All heights are for the drawn-back position; z grows toward the robot.

- Drives the locking cam of a robot tool changer, 10.8 mm downward and back, at up to 7 bar (1,163 N).
- Cylinder: 46 mm, anodised and polished. Piston seal: O-ring, 42.5 mm bore, 2 mm cord.
- Cover: a 47 mm room up to z = 24, then a 30 mm pocket whose floor at z = 26.8 is the upper stop.
- Below stands a fixed dome, 37.2 mm across up to z = 10.2, with a bush on top to z = 11 that is the lower stop. The cylinder's floor around it is at z = 5.
- The bush has a 12 mm bore and an O-ring (11.5 mm bore, 1.5 mm cord) at z = 4.8 to 6.8.
- Cam: 11 mm socket from z = 3.7 down to 0.8, held by an M5 × 12 countersunk screw from below. Something must hold the piston while that screw is turned.
- 200 changes a day; 600 a year.

Stem and piston are one piece, so no joint can work loose. 303 stainless turns cleanly and gives the stem a sealing face that needs no plating. Stem, rim and seal groove are turned in one chucking, the crown in a second.

The underside is a 38 mm cup, 4.2 mm deep, that passes over the dome. The 45.9 mm skirt guides the piston, and at full stroke it still clears the floor by 1.8 mm.

This leaves a crown only 2 mm thick. A 28 mm pad, 3 mm high, backs it and meets the cover. Two flats on the pad take a 24 mm spanner.

The stem is 11.8 mm where it seals. Its 10.98 mm tip pilots the cam, and a cone behind the tip spreads the O-ring during assembly. Inside the cup the stem is 11.9 mm, which keeps the cup's cutter off the sealing face.

The crown's load reverses at every change; its fatigue life is to be tested.

The part in build123d (millimetres):

```python
"""Piston."""

import math
from build123d import *

EDGE = 0.2
LEAD_IN = 0.3
PITCH = {3: 0.5, 4: 0.7, 5: 0.8, 6: 1}
RUN_OUT = 2  # drilled depth under a blind thread
CYLINDER_D = 46
GROOVE_W = 2
PISTON_GROOVE_W = 2.5
PISTON_GLAND = 1.75
PISTON_RING_D = CYLINDER_D - 2 * PISTON_GLAND
DOME_D = 37.2
WEB_FILLET = 0.5
BUSH_Z, BUSH_TOP, STEM_GROOVE_Z = 4, 11, 5.8
CAM_ROOM_Z = BUSH_Z - 0.3
STROKE = 10.8
PISTON_D, PISTON_Z, CROWN_T = CYLINDER_D - 0.1, BUSH_TOP + STROKE, 2
SKIRT_BORE, SKIRT_LAND = DOME_D + 0.8, 1.2
SKIRT_Z = STEM_GROOVE_Z + GROOVE_W / 2 + STROKE  # the stem's O-ring never runs on the milled root inside the cup
PAD_D, PAD_H, PAD_FLATS = 28, 3, 24  # the pad backs the thin crown; a spanner on its flats holds the piston while the cam screw is turned
STEM_D = 11.8
STEM_Z = 0.8
STEM_THREAD = 10
STEM_ROOT_D = STEM_D + 0.1  # runs in the bush, and keeps the cup's cutter off the sealing face
STEM_TIP_D = 10.98
STEM_LEAD = 1.2
CAM_SCREW_M = 5
CROWN_Z = PISTON_Z + CROWN_T
PAD_TOP = CROWN_Z + PAD_H
PISTON_GROOVE_Z = SKIRT_Z + SKIRT_LAND + PISTON_GROOVE_W / 2


def polar(radius, angle, z=0):
    return radius * math.cos(math.radians(angle)), radius * math.sin(math.radians(angle)), z


def from_below(radius, angles, z):
    """Places for holes that go up from the height z."""
    return [Location(polar(radius, angle, z), (180, 0, 0)) for angle in angles]


def section(points):
    """Half a section through Z, from (radius, z) corners."""
    with BuildSketch(Plane.XZ, mode=Mode.PRIVATE) as sketch:
        Polygon(*points, align=None)
    return sketch.sketch


def bored(points):
    """The room that a stepped hole takes, from its (radius, z) corners, mouth first."""
    with BuildPart(mode=Mode.PRIVATE) as room:
        revolve(section([(0, points[0][1]), *points, *([(0, points[-1][1])] if points[-1][0] else [])]), Axis.Z)
    return room.part


def drill_point(d):
    return d / 2 / math.tan(math.radians(59))


def tapped(m, thread, depth, mouth=0):
    """A blind tapped hole down from z = 0."""
    core = m - PITCH[m]
    top = [(mouth / 2, 0), (m / 2, (m - mouth) / 2)] if mouth else [(m / 2, 0)]
    return bored([*top, (m / 2, -thread), (core / 2, -thread), (core / 2, -depth), (0, -depth - drill_point(core))])


def stem_flank():
    """The stem's pilot, the O-ring's lead-in and the sealing face, from the tip to the cup."""
    tip, stem, lead = STEM_TIP_D / 2, STEM_D / 2, CAM_ROOM_Z - LEAD_IN
    return [(tip - WEB_FILLET, STEM_Z), (tip, STEM_Z + WEB_FILLET), (tip, lead), (stem, lead + STEM_LEAD), (stem, SKIRT_Z)]


rim, root, skirt, pad = PISTON_D / 2, PISTON_RING_D / 2, SKIRT_BORE / 2, PAD_D / 2
low, high = PISTON_GROOVE_Z - PISTON_GROOVE_W / 2, PISTON_GROOVE_Z + PISTON_GROOVE_W / 2
with BuildPart() as piston:
    revolve(section([
        (0, STEM_Z), *stem_flank(), (STEM_ROOT_D / 2, SKIRT_Z), (STEM_ROOT_D / 2, PISTON_Z), (skirt, PISTON_Z), (skirt, SKIRT_Z),
        (rim - EDGE, SKIRT_Z), (rim, SKIRT_Z + EDGE), (rim, low), (root, low), (root, high), (rim, high),
        (rim, CROWN_Z - LEAD_IN), (rim - LEAD_IN, CROWN_Z), (pad, CROWN_Z),
        (pad, PAD_TOP - LEAD_IN), (pad - LEAD_IN, PAD_TOP), (0, PAD_TOP)]), Axis.Z)
    with Locations((0, 0, CROWN_Z)), PolarLocations(PAD_FLATS / 2, 2):
        Box(PAD_D, PAD_D, PAD_H, align=(Align.MIN, Align.CENTER, Align.MIN), mode=Mode.SUBTRACT)
    with Locations(*from_below(0, [0], STEM_Z)):
        add(tapped(CAM_SCREW_M, STEM_THREAD, STEM_THREAD + RUN_OUT, CAM_SCREW_M + 2 * LEAD_IN), mode=Mode.SUBTRACT)

result = piston.part
```
